- Face panel for the control end of an outdoor machine. It frames the controls and lets direction lamps shine through.
- Datum: middle of the panel's back; x right, y up.
- It lies in a flat field of 74 x 55 mm, inside a rim 0.9 mm high.
- Charge socket, 8 mm, at (−22, 12), under a 15.4 mm ring.
- Push button, 12 mm, at (21.5, −12.5), with a 15.5 mm bezel.
- Status lamp, 3 mm, at (−22, −12.5). It leans 12° to the panel's normal, and its axis crosses that point 1.25 mm behind the panel.
- A round bulge of 11.5 mm radius rises through the field at 12° to it. It cuts the plane in an ellipse centred at (0, 46.2), with half axes of 11.5 and 55.3 mm.
- Lamp window, 16 x 7 mm, centred near (0, −21), to be covered.
- 1,000 a year.

A flat film with holes and one curved notch suits die cutting, which needs only a simple knife. PET 0.5 mm thick lies below the 0.9 mm rim, so its edge is sheltered from being picked up. It is glued on by hand, and at 73 x 54 mm it has 0.5 mm all round to the rim. Sideways the notch leaves only 0.2 mm at the bulge, so there the bulge guides the film, not the rim.

The notch follows the bulge's ellipse with 0.2 mm added to the radius, and ends in a narrow round tip about 10 mm below the middle. The film stays whole below that, where it covers the lamp window and must pass light.

Holes of 8.2 and 12.2 mm clear the socket and the button, and the ring and bezel hide their edges. The lamp's hole is 4 mm: leaning at 12°, its axis has moved 1.75 × tan 12° = 0.37 mm by the film's front, so a close hole would foul it.

The model, in CadQuery:

```python
"""Front panel."""

import math
import cadquery as cq

PANEL_W = 73
PANEL_H = 54
PANEL_T = 0.5
PANEL_TILT = 12
PANEL_DEPTH = 25.6
BULGE_R = 11.5
BULGE_DEPTH = 27.5
INLET_AT, STATUS_AT, BUTTON_AT = (-22, 12), (-22, -12.5), (21.5, -12.5)  # from the panel's middle
INLET_D = 8
STATUS_D = 3
BUTTON_D = 12
PANEL_HOLES = ((INLET_AT, INLET_D + 0.2), (STATUS_AT, STATUS_D + 1), (BUTTON_AT, BUTTON_D + 0.2))

film = (
    cq.Workplane("XY")
    .box(PANEL_W, PANEL_H, PANEL_T, centered=(True, True, False))
    .edges("|Z")
    .fillet(1)
)

tilt = math.radians(PANEL_TILT)
bulge = (
    cq.Workplane("XY")
    .center(0, (PANEL_DEPTH - BULGE_DEPTH + BULGE_R) / math.sin(tilt))
    .ellipse(BULGE_R + 0.2, (BULGE_R + 0.2) / math.sin(tilt))
    .extrude(PANEL_T)
)
film = film.cut(bulge)

for at, d in PANEL_HOLES:
    film = film.cut(cq.Workplane("XY").center(*at).circle(d / 2).extrude(PANEL_T))

result = film
```
